We need the floating platform from which a drone's camera gimbal hangs.

Datum is the gimbal's vertical axis. The gimbal's top is a round housing 40 mm across, with four M2 threads on a 34 mm circle, at 45° to the direction of flight. Four fixed posts, 6 mm hexagons, pass upward at x ±47, y ±53. Round each of them stand three rubber balls on a 13.5 mm radius, one pointing away from the datum. A ball snaps into a 7 mm hole in a 2 mm panel, and its flange is 9.6 mm across.

The platform may sway, but about 1.5 mm should be the limit before it meets a post. Above it, 7 mm are free. The gimbal weighs 660 g in all, and landings reach 5 g. A cable socket hangs down at x = -42, y = -12, so leave that side open. Yearly need: 300.

The load comes in at the middle and leaves at four corners, so the board is a cross: a 52 mm hub, four arms 22 mm wide, and a 41 mm round pad at each post. The side between the arms stays open for the cable socket.

The balls set the thickness at 2 mm. In a 5 g landing each arm takes 8.1 N at 45 mm from the hub's edge. That is 365 N mm on a section modulus of 14.7 mm³, or 25 MPa, which phenolic laminate bears easily. It is routed in one pass from sheet, with 4 mm radii where arms meet hub and pads.

The holes for the posts are 10 mm. That leaves 1.5 mm round the hexagon's corners, so the posts themselves limit the sway. Three 5 mm holes in each pad save mass. Four 2.2 mm holes take the gimbal's M2 screws, whose heads have room above.

The model, in CadQuery:

```python
"""Damper board."""

import math
import cadquery as cq

CLEAR = {2: 2.2, 2.5: 2.7, 3: 3.2}          # close clearance holes
PLATE = 2
GIMBAL_Y, POST_X, POST_Y = -8, 47, 53       # gimbal mount: M3 posts, 106 fore and aft
POSTS = [(sx * POST_X, GIMBAL_Y + sy * POST_Y) for sy in (-1, 1) for sx in (-1, 1)]
DAMPER_NECK = 7
DISC_D = 41
BALL_R = 13.5
BALLS = (0, 120, 240)
POST_CLEAR = 10
DAMPER_HUB_D, DAMPER_ARM_W, LIGHTENING_D = 52, 22, 5
COVER_SCREWS = 34


def cluster_places():
    """The four damper clusters about the yaw axis, each with its first ball pointing outward."""
    return [
        cq.Plane(origin=(x, y - GIMBAL_Y, 0), xDir=(x, y - GIMBAL_Y, 0), normal=(0, 0, 1))
        for x, y in POSTS
    ]


reach = math.hypot(POST_X, POST_Y)


def at_arm_side(edge):
    """True for an upright edge where the side of an arm meets the hub or a disc."""
    c = edge.Center()
    off_axis = abs(abs(c.x) * POST_Y - abs(c.y) * POST_X) / reach
    return abs(off_axis - DAMPER_ARM_W / 2) < 0.01


board = cq.Workplane("XY").circle(DAMPER_HUB_D / 2).extrude(PLATE)
for place in cluster_places():
    arm = (
        cq.Workplane(place)
        .center(-reach / 2, 0)
        .rect(reach, DAMPER_ARM_W)
        .extrude(PLATE)
    )
    disc = cq.Workplane(place).circle(DISC_D / 2).extrude(PLATE)
    board = board.union(arm).union(disc)

board = board.edges("|Z").filter(at_arm_side).fillet(4)

for place in cluster_places():
    holes = (
        cq.Workplane(place)
        .circle(POST_CLEAR / 2)
        .polarArray(BALL_R, 0, 360, len(BALLS))
        .circle(DAMPER_NECK / 2)
        .polarArray(BALL_R, 60, 360, len(BALLS))
        .circle(LIGHTENING_D / 2)
        .extrude(PLATE)
    )
    board = board.cut(holes)

screws = (
    cq.Workplane("XY")
    .polarArray(COVER_SCREWS / 2, 45, 360, 4)
    .circle(CLEAR[2] / 2)
    .extrude(PLATE)
)

result = board.cut(screws)
```
